A high-voltage multiplier has to be cast in resin, and this is the box for it. Heights are from the needle axis; positions are from the midpoint between two needles and from the box's front face.

Two insulating bushes enter the front, 100 mm apart. Their shanks are 7 mm round, 6.2 mm over two flats, and must not turn. The multiplier board is 110 x 20 x 1.6 mm, its top face at -0.6 mm, with parts up to 8 mm tall on it and leads 1 mm below it. Its two front corners are notched, 9.5 mm along and 7 mm deep, to clear the bushes.

The box sits in a bay of a main board whose top face is at -5 mm. The bay is 114.7 mm long and open to the front, and its back edge is 24.35 mm behind the box's front. Screws of 2.2 x 6.5 mm come up through that 1.6 mm board, 61 mm each side of the middle and 12 mm behind the front. Keep between -6.6 and +11 mm.

Outputs reach 9.5 kV. Resin cures under 60 °C. Flame class V-0, 6,000 a year.

An open-topped box lets the wired board drop in and the resin pour over it. It is injection moulded in ABS V0, which stands the 60 °C cure.

Outside it is 114 x 24 x 16 mm with 1.2 mm walls and 0.6° of draft. The top is at +9.6 mm, so resin filled to 0.5 mm below the rim covers the tallest part by 1.7 mm. Four ledges, 3 mm high, hold the board off the floor and let resin flow under its leads.

The two front holes copy the bush shanks with 0.1 mm of play for sealing glue. Their flats key the bushes. One slide in the mould forms both holes.

An ear at each end reaches down to the main board's top face, so the box hangs in its bay. The screw reaches 4.9 mm into it, point included. Above the screw the ear is cored out to a 1.2 mm wall, to avoid a thick section that would sink.

The part in CadQuery (millimetres):

```python
"""Potting case. It hangs in its bay by two ears, which are screwed to the main board from below.

Here z = 0 is the box's underside, with the needle axis at z = 6.4, and y = 0 is its middle, with the front face at y = -12."""

from math import radians, tan
import cadquery as cq

WALL, INNER_R = 1.5, 0.8
PAIR_PITCH = 100
SCREW_L = 6.5
PILOT_D = 1.75
DRAFT = 0.6
EDGE_R = 0.6
PLAY = 0.1
SHANK_D = 7
SHANK_AF = 6.2
TAIL_D = 1.2
BOARD_T = 1.6
BOARD_DROP = 5
CASE_L, CASE_W, CASE_H, CASE_WALL, CASE_R = 114, 24, 16, 1.2, 2
EAR_D, EAR_PITCH = 5.2, 122
LEDGE_H = 3
LEDGE_W = 2.5
LEDGE_T = 1
LEDGE_PITCH = 66
LADDER_Z = CASE_WALL + LEDGE_H
SOCKET_Z = LADDER_Z + BOARD_T + TAIL_D / 2
EAR_H = CASE_H - SOCKET_Z + BOARD_DROP
TAPER = tan(radians(DRAFT))


def shank_section(play=0):
    """Round with two flats, which key a bush in its mould, in the case and in the resin."""
    return cq.Sketch().circle((SHANK_D + play) / 2).rect(2 * SHANK_D, SHANK_AF + play, mode="i")


def case_room(height):
    """The inside of the potting case up to a height, less the four ledges that carry the board."""
    inset = 2 * (CASE_WALL + CASE_H * TAPER)
    floor = cq.Sketch().rect(CASE_L - inset, CASE_W - inset).vertices().fillet(INNER_R)
    ledges = (
        cq.Workplane("XY", origin=(0, 0, CASE_WALL))
        .rarray(LEDGE_PITCH, CASE_W - inset, 2, 2)
        .box(LEDGE_T, 2 * LEDGE_W, LEDGE_H, centered=(True, True, False))
    )
    return (
        cq.Workplane("XY", origin=(0, 0, CASE_WALL))
        .placeSketch(floor)
        .extrude(height - CASE_WALL, taper=-DRAFT)
        .faces("<Z")
        .edges()
        .fillet(EDGE_R)
        .cut(ledges)
    )


def ear_cores():
    """The ears are hollow above their screws."""
    return (
        cq.Workplane("XY", origin=(0, 0, CASE_H))
        .rarray(EAR_PITCH, 1, 2, 1)
        .circle(EAR_D / 2 - CASE_WALL)
        .extrude(SCREW_L - EAR_H, taper=DRAFT)
    )


def bush_seats(outward=CASE_WALL):
    """The two keyed holes through the case's front wall."""
    section = shank_section(PLAY)
    return (
        cq.Workplane("XZ")
        .workplane(offset=CASE_W / 2 + outward)
        .placeSketch(
            section.moved(cq.Location(cq.Vector(-PAIR_PITCH / 2, SOCKET_Z, 0))),
            section.moved(cq.Location(cq.Vector(PAIR_PITCH / 2, SOCKET_Z, 0))),
        )
        .extrude(-outward - 2 * CASE_WALL)
    )


top = cq.Workplane("XY", origin=(0, 0, CASE_H))
rim = cq.Sketch().rect(CASE_L, CASE_W).vertices().fillet(CASE_R)
web = top.rect(EAR_PITCH, WALL).extrude(-EAR_H, taper=DRAFT)
ears = top.rarray(EAR_PITCH, 1, 2, 1).circle(EAR_D / 2).extrude(-EAR_H, taper=DRAFT)

case = (
    top.placeSketch(rim)
    .extrude(-CASE_H, taper=DRAFT)
    .faces("<Z")
    .edges()
    .fillet(CASE_WALL)
    .union(web)
    .union(ears)
    .cut(case_room(CASE_H))
    .cut(ear_cores())
    .cut(bush_seats())
)
pilots = cq.Workplane("XY").rarray(EAR_PITCH, 1, 2, 1).circle(PILOT_D / 2).extrude(CASE_H)

result = case.cut(pilots)
```
